A finger on the roof of a small quadcopter has to reach a switch on the circuit board below.

Datum: the button's axis at floor level; z up, nose toward -y; mm.

- Switch: knob 3.5 across, top at z 34.2, travel 0.25, force 1.6 N. Its spring returns the button. It must never be held pressed by the roof.
- Roof hole: 5.7 across. The collar round it ends at z 38.0; the roof's surface is at about z 40.7, falling 12° to the tail.
- Slot beside the hole, toward the nose: 1.4 wide, 4.5 from the axis, up to z 39.4.
- The button must not fall out or turn, and should follow the roof's slope.
- It goes in from below, before the roof is fitted.
- 200,000 a year.

Because the roof slopes, the button's top is cut at the same 12°, about 0.3 mm proud of the surface. A slanted top must not turn, so a 0.9 mm key runs in the roof's slot.

A 7.4 mm flange under the collar keeps the button in. Its upper face is at z 37.7, 0.3 mm below the collar. With the button resting on the switch, that gap ensures that the roof does not press it down.

The body is 5.15 mm across at the top and slightly wider below for draft, which leaves over 0.2 mm round it in the hole. It is hollow, to avoid a thick lump that would sink at the visible face. A blade in the middle, 2 mm wide at its tip, carries the finger's push down to z 34.2. Where it meets the 1.2 mm top it is 0.7 mm thick, within the usual 60% of the wall (0.72 mm). A round 1.6 mm stem would, with its draft, be about 1.7 mm thick there, and likely to leave a small sink mark in the middle of the face. Two crossed ribs of 0.7 mm would still make a lump of 1.0 mm where they meet. The blade thins to 0.56 mm at its tip. Held there by friction on the knob, it would buckle only at about 40 N, against the switch's 1.6 N.

ABS, injection moulded and gated at the flange, matches the roof and hides the gate mark.

The model, in build123d:

```python
"""Power button."""

import math
from build123d import *

WALL = 1  # covers, in ABS
DRAFT = 1
SHUT_OFF = 3  # lean of the edges and faces along which a mould's halves shut on each other
BUTTON_TOP = 41
BUTTON_PITCH = -12
BUTTON_D = 5.2
COLLAR_Z = 38
BUTTON_FLOAT = 0.3  # between flange and collar, so that the shell never holds the switch pressed
BUTTON_FLANGE_Z = COLLAR_Z - BUTTON_FLOAT
BOARD_T = 0.8
BOARD_Z = 26.4
BOARD_TOP = BOARD_Z + BOARD_T
LEAN, SHUT_LEAN = (math.tan(math.radians(angle)) for angle in (DRAFT, SHUT_OFF))


def block(x0, x1, y0, y1, z0, z1):
    return Solid.make_box(x1 - x0, y1 - y0, z1 - z0, Plane((x0, y0, z0)))


def post(x, y, d, root, tip):
    """A drafted round post, d across at its tip."""
    way = 1 if tip > root else -1
    return Solid.make_cone(d / 2 + abs(tip - root) * LEAN * 0.7, d / 2, abs(tip - root), Plane((x, y, root), z_dir=(0, 0, way)))


def rod(x, y, d, z0, z1):
    return Solid.make_cylinder(d / 2, z1 - z0, Plane((x, y, z0)))


def rib(x0, x1, y0, y1, root, tip, lean=LEAN * 0.7):
    """A drafted block, with these sizes at its tip."""
    more = abs(tip - root) * lean
    return Solid.make_loft([Wire.make_polygon([(x0 - m, y0 - m, z), (x1 + m, y0 - m, z), (x1 + m, y1 + m, z), (x0 - m, y1 + m, z)]) for m, z in ((more, root), (0, tip))], True)


SWITCH_H = 7

top = Plane(Location((0, 0, BUTTON_TOP), (BUTTON_PITCH, 0, 0)))
with BuildPart() as button:
    add(post(0, 0, BUTTON_D - 0.1, BUTTON_FLANGE_Z - 0.1, 43))
    split(bisect_by=top, keep=Keep.BOTTOM)
    add(rod(0, 0, BUTTON_D + 2.2, BUTTON_FLANGE_Z - WALL, BUTTON_FLANGE_Z))
    add(block(-0.45, 0.45, -3.5, -2, BUTTON_FLANGE_Z, COLLAR_Z + 0.9))  # key
    add(post(0, 0, BUTTON_D - 2 * WALL, 36, 43).split(top.offset(-WALL - 0.2), Keep.BOTTOM), mode=Mode.SUBTRACT)
    add(rib(-0.28, 0.28, -1, 1, BUTTON_TOP - 0.5, BOARD_TOP + SWITCH_H))  # blade that presses the switch; 0.7 thick under the top, so that the face doesn't sink

result = button.part
```
